- Holds the hand control of a trainer where a seated user can read and press it. The head that carries it turns half round between two uses, and the control must face the user both times.
- Control: 92 mm wide, 178 mm high, 25 mm thick, lifted over by hand. On its back are two 15 mm magnets in the middle, 50 and 128 mm above its lower edge, and two ribs with 64.8 mm between them.
- It should lean back 15 to 20° from upright. The base slopes down 5° toward the user in both uses.
- Base: a steel saddle with a flat top, at least 64 mm wide. Datum: the head's swivel axis. The flat runs from 61 mm on one side to 68 mm on the other. On the 61 mm side the control stands just beyond the flat, on the top of the beam that carries the saddle, 2 mm lower; on the other side it stands on the flat. The two are never taken apart.
- Two M3 screws in that top, 40 mm from the datum on the 61 mm side and 32 mm apart, must stay reachable from above.
- Key presses of a few newtons; 800 a year.

Two uses facing opposite ways call for two seats, so the part is a tent: one strip of sheet with a single bend at the top. The control simply moves to the other slope. Steel is needed for the magnets, and 2 mm of S235 welds to the saddle and is stiff enough for key presses, since each slope props the other.

The slopes lean 25° and 21° from square to the saddle, which makes 20° and 16° from upright. Their feet stand about 122 mm apart on the saddle and the bend that joins them tops out about 138 mm up. The slopes are flat for about 148 and 144 mm, and the upper magnet ends 135.5 mm above the control's lower edge, so both magnets find steel on either side.

At 64 mm wide the strip fits between the control's ribs with 0.4 mm on each side, which stops it sliding sideways. Two slots of 36 x 11 mm in one slope let a driver down to the saddle's screws. They are long because the driver passes the sloping sheet at a steep angle.

The part in FreeCAD (millimetres):

```python
"""Keypad rest. Both slopes are seats: the keypad stands on its lower edge, between its ribs, held by its magnets. For arm training it is lifted over to the slope that then faces the user.
x runs from the head's swivel axis toward the 61 mm side of the saddle's flat top, and z is square to that top, which lies at z = 70."""

import math
import FreeCAD as App
import Part
from FreeCAD import Vector

BEAM_H = 68
REST_T, REST_W, REST_FOOT, REST_ANGLE = 2, 64, -60, 69
SADDLE_SCREWS = ((40, -16), (40, 16))
KEYPAD_AT, KEYPAD_TILT = 63, 25


def polar(length, angle, start=Vector(0, 0, 0)):
    return start + Vector(length * math.cos(math.radians(angle)), 0, length * math.sin(math.radians(angle)))


SADDLE_TOP = BEAM_H + REST_T


def band(points, radii, thickness):
    """The section of a strip that is bent along points with those radii; its thickness lies to their left."""
    ways = [(b - a).normalize() for a, b in zip(points, points[1:])]
    lefts = [Vector(-way.z, 0, way.x) for way in ways]
    sides = []
    for offset in (0, thickness):
        side = []
        start = points[0] + lefts[0] * offset
        for p, r, a, b in zip(points[1:], radii, lefts, lefts[1:]):
            turn = math.copysign(1, a.x * b.z - a.z * b.x)
            centre = p + (a + b) * (turn * r / (1 + a.dot(b)))
            arc = [centre + n * (offset - turn * r) for n in (a, (a + b).normalize(), b)]
            side += [Part.LineSegment(start, arc[0]).toShape(), Part.Arc(*arc).toShape()]
            start = arc[2]
        side.append(Part.LineSegment(start, points[-1] + lefts[-1] * offset).toShape())
        sides.append(side)
    first_end = Part.LineSegment(points[0] + lefts[0] * thickness, points[0]).toShape()
    last_end = Part.LineSegment(points[-1], points[-1] + lefts[-1] * thickness).toShape()
    return Part.Face(Part.Wire([*sides[0], last_end, *reversed(sides[1]), first_end]))


def slot(x, y, length, width):
    """The outline of a slot around (x, y), with its length along y."""
    r, top = width / 2, length / 2
    a, b = Vector(x + r, y + top - r, 0), Vector(x - r, y + top - r, 0)
    c, d = Vector(x - r, y - top + r, 0), Vector(x + r, y - top + r, 0)
    return Part.Face(Part.Wire([
        Part.Arc(a, Vector(x, y + top, 0), b).toShape(),
        Part.LineSegment(b, c).toShape(),
        Part.Arc(c, Vector(x, y - top, 0), d).toShape(),
        Part.LineSegment(d, a).toShape(),
    ]))


lean = math.radians(KEYPAD_TILT)
KEYPAD_ON_HEAD = App.Placement(
    Vector(KEYPAD_AT, 0, BEAM_H),
    App.Rotation(Vector(0, 1, 0), Vector(-math.sin(lean), 0, math.cos(lean)), Vector(math.cos(lean), 0, math.sin(lean)), "ZXY"),
)

foot = Vector(REST_FOOT, 0, SADDLE_TOP + REST_T * math.cos(math.radians(REST_ANGLE)))
low = polar(REST_T * (1 + math.sin(lean)) / math.cos(lean), 90 + KEYPAD_TILT, Vector(KEYPAD_AT, 0, BEAM_H))
rise = (low - foot).dot(polar(1, KEYPAD_TILT)) / math.cos(math.radians(REST_ANGLE - KEYPAD_TILT))

section = band([low, polar(rise, REST_ANGLE, foot), foot], [2 * REST_T], REST_T)
section.translate(Vector(0, -REST_W / 2, 0))
rest = section.extrude(Vector(0, REST_W, 0))

# ways to the saddle's screws
for x, y in SADDLE_SCREWS:
    way = slot(y, (KEYPAD_AT - x) / math.sin(lean) - 2, 36, 11)
    way.translate(Vector(0, 0, REST_T))
    way = way.extrude(Vector(0, 0, -3 * REST_T))
    rest = rest.cut(way.transformed(KEYPAD_ON_HEAD.toMatrix()))

result = rest
Part.show(result)
```
